This is the outer wall of the control housing along one flank of a guided vehicle, 2,000 mm long. It stands 560 mm from the centreline, runs round both ends to 295 mm from the centreline, and follows the 60 mm corner radius of the skirt below; it spans from 254 mm above the floor to the underside of a welded top plate at 523 mm. Measured from mid-length and the floor, it meets round cups of 76 mm for emergency stops at ±877 and 436 mm, a control pocket of 115 x 90 mm centred at 555 and 340 mm, and a lamp niche at each top corner, 64 mm square in plan with its floor at 438 mm. It must take knocks from passing people, indoors; 40 are needed a year.

One sheet forms the flank and both ends, so no seam falls on the corners that people brush against. The flat blank is about 2,475 x 269 mm, laser-cut from 2 mm DC01, a soft steel that rolls and welds well.

Both corners are rolled to 60 mm outside. The bend lines stand upright and are only 184 mm long below the lamp niches, so the sheet's length doesn't matter to the machine. There is no flange along the top, because the top plate is welded on there.

The openings match the parts welded into them: two 76.4 mm holes, one 115 x 90 mm window, and the upper corners cut away from 438 mm. Round holes of 76 mm would leave the 76 mm cups no clearance; the extra 0.4 mm lets the cups slip in. Between each stop's hole and the lamp niche, 20.8 mm of sheet remain. The cups, pocket and niches then stiffen the wall where it is cut.

The part in build123d (millimetres):

```python
"""Near wall."""

from build123d import *

SKIN = 2
X_END, Y_SIDE, HEIGHT, CORNER_R = 1000, 560, 525, 60
HOUSING_LOW = 254
HOUSING_TAB = 295
NICHE, NICHE_FLOOR = 64, 438
BUTTON_X = 877
BUTTON_Z = 436
CUP_D = 76
CUP_HOLE = CUP_D + 0.4  # the cup slips in
POCKET_X = 555
POCKET_Z = 340
POCKET_L = 115
POCKET_H = 90
UP = Vector(0, 0, 1)
FAR = Vector(0, 1, 0)
HANGING = (Align.CENTER, Align.CENTER, Align.MAX)


def on(face, *points):
    """Places at these points, on a face that looks the given way."""
    return [Location(Plane(p, z_dir=face)) for p in points]


def holes(places, d, depth):
    with Locations(*places):
        Cylinder(d / 2, depth, align=HANGING, mode=Mode.SUBTRACT)


def block(x, y, z, mode=Mode.ADD):
    """A box between two values on each axis."""
    with Locations((min(x), min(y), min(z))):
        Box(abs(x[1] - x[0]), abs(y[1] - y[0]), abs(z[1] - z[0]), align=Align.MIN, mode=mode)


def folded(plane, points, t, radius=None):
    """The section of a bent sheet, from the corners of its middle line; the inside radius is one thickness unless given."""
    with BuildSketch(plane) as section:
        with BuildLine():
            FilletPolyline(*points, radius=(radius or t) + t / 2)
        trace(line_width=t)
    return section.sketch.clean()


def side_section(z, leg):
    """A long side with its two round corners, whose legs end at y = leg."""
    x, y = X_END - SKIN / 2, Y_SIDE - SKIN / 2
    return folded(Plane.XY.offset(z), [(-x, leg), (-x, y), (x, y), (x, leg)], SKIN, CORNER_R - SKIN)


def cut_niches(z):
    for s in (-1, 1):
        block((s * (X_END - NICHE), s * (X_END + 1)), (Y_SIDE - NICHE, Y_SIDE + 1), (z, HEIGHT), Mode.SUBTRACT)


x = (POCKET_X - POCKET_L / 2, POCKET_X + POCKET_L / 2)
z = (POCKET_Z - POCKET_H / 2, POCKET_Z + POCKET_H / 2)

with BuildPart() as p:
    extrude(side_section(HOUSING_LOW, HOUSING_TAB), HEIGHT - SKIN - HOUSING_LOW, dir=UP)
    cut_niches(NICHE_FLOOR)
    holes(on(FAR, (-BUTTON_X, Y_SIDE, BUTTON_Z), (BUTTON_X, Y_SIDE, BUTTON_Z)), CUP_HOLE, SKIN)
    block(x, (Y_SIDE - SKIN, Y_SIDE), z, Mode.SUBTRACT)

result = p.part
```
